- Fixes a soft lithium pouch cell to a flat plastic tray in a small desktop device.
- Datum: centre of the tray's bay, which is 37.6 x 26.1 mm with fences all round.
- The pouch body runs from x = -18.5 to 16.5 mm and is 25.5 mm wide. Its long edges are rounded by 1.5 mm. At the +x end a small circuit board follows, which should not be stuck down.
- The gap between tray and pouch is 1 mm.
- Load: the cell's 11.5 g in any position, plus knocks. The fences take sideways forces.
- A repairer must be able to peel the cell off without tools that could pierce it.
- Needed: 30,000 a year.

Double-sided foam tape, 1 mm thick, fills the gap and gives the pouch a soft bed without hard points. It is die cut, since a flat rectangle needs only a simple steel rule.

The size is 28 x 20 mm. Across the cell this stays on the flat of the pouch, which is 22.5 mm wide between the rounded edges. At the +x end it stops 2.5 mm before the circuit board. All round, at least 2.5 mm of pouch is left unstuck, so a repairer can start to lift it by an edge.

The weight is 0.11 N on about 560 mm² of adhesive, so even a knock of a hundred times that stays near 0.02 MPa. Corners have a 2 mm radius, which makes them less likely to lift.

CAD program (OpenSCAD, mm):

```openscad
// Cell tape.

$fn = 96;

cut_r = 2; // corners of pads and films
cell_tape_w = 28;
cell_tape_h = 20;
cell_tape_t = 1;

module rounded_rectangle(width, height, radius) {
    offset(r = radius)
        square([width - 2 * radius, height - 2 * radius], center = true);
}

linear_extrude(height = cell_tape_t)
    rounded_rectangle(cell_tape_w, cell_tape_h, cut_r);
```
